- One of two blocks on the forearm rest of a hand exoskeleton. From above they clamp the dock plate to the rest's thin plastic trough.
- Datum: the middle of the block's foot on the plate's top face.
- The plate's edge strip is at least 12 mm wide here. It slopes by about 5° along the strip, and the block should look upright.
- Two M3 × 20 screws come up from below, 8 mm apart along the strip. Washer, trough and plate take 14.6 mm of their length.
- The fitter cannot see the screw tips from below and needs a sign that they are home.
- Hands knock and grip it: allow 50 N across the strip at its top.
- 300 a year.

The screws need good threads, because a knock pries the block over its edge. It is 19.5 mm high and 9 mm thick, so 50 × 19.5 / 4.5 = 217 N falls on the two screws. Of each screw 20 − 14.6 = 5.4 mm enters the block, enough for M3 in 6061-T6. The threads run 9 mm deep, so a screw never bottoms before it clamps.

A 2 mm hole in the face, 5 mm above the foot, meets the rear thread. The screw's tip comes into view there 1.4 mm before it is home, nearly three turns, so a glimpse of it is not enough. Once home, it stands 0.4 mm past the hole's middle, but a 20 mm screw may be 0.4 mm shorter or longer, so the eye alone cannot judge the last turn. The sign is a tip in view and a screw that is tight: with thread to spare above the tip, only the clamped plate and trough stop it.

The rear hole tells nothing of the front screw, so that one has a 2 mm hole of its own, 4.5 mm deep and also 5 mm above the foot, where its tip shows in the same way. It meets the front thread from the back, because the half-round seat is in the way on the face, so the fitter looks at both sides of the block.

The block is milled from solid. The foot is 15 × 9 mm and fits the strip. The sides lean 1.8 mm over the height, about 5°, which makes it stand upright on the slope. Top corners have a 4 mm radius and the face's edges 2 mm, for the hands. The face also has a fingertip recess and a half-round seat, both 1 mm deep.

The part in CadQuery (millimetres):

```python
"""Dock block. Its face toward +z, its foot on y = 0; it leans to stand upright on the sloping dock."""

import cadquery as cq

POST_W = 15
POST_T = 9
POST_H = 19.5
POST_SCREWS = (-4, 4)
POST_RECESS, POST_DISC, POST_WITNESS = ((1.2, 13), 9.5, 5), ((1.5, 0), 10), (-4, 5)  # on each block's face: finger recess, round seat, witness hole

half = POST_W / 2
face = cq.Workplane("XY", origin=(0, 0, POST_T / 2))
back = cq.Workplane("XY", origin=(0, 0, -POST_T / 2))
foot = cq.Workplane("XZ")

block = (
    cq.Workplane("XY")
    .polyline([(-half, 0), (half, 0), (half + 1.8, POST_H), (1.8 - half, POST_H)])
    .close()
    .extrude(POST_T / 2, both=True)
    .edges("|Z and >Y")
    .fillet(4)
    .faces(">Z")
    .edges("not <Y")
    .fillet(2)
)

block = (
    block.copyWorkplane(face)
    .pushPoints([POST_RECESS[0]])
    .slot2D(*POST_RECESS[1:], 85)
    .cutBlind(-1)
    .pushPoints([POST_DISC[0]])
    .circle(POST_DISC[1] / 2)
    .cutBlind(-1)
)

# the rear block screw's tip stands just past the middle of this hole once it is home
block = block.copyWorkplane(face).pushPoints([POST_WITNESS]).circle(1).cutBlind(-POST_T / 2)

# the same for the front screw, from the back, as the round seat is in the way on the face
block = (
    block.copyWorkplane(back)
    .pushPoints([(POST_SCREWS[1], POST_WITNESS[1])])
    .circle(1)
    .cutBlind(POST_T / 2)
)

block = (
    block.copyWorkplane(foot)
    .pushPoints([(x, 0) for x in POST_SCREWS])
    .cboreHole(2 * 1.25, 2 * 1.5, 9, 10.5)
)

result = block
```
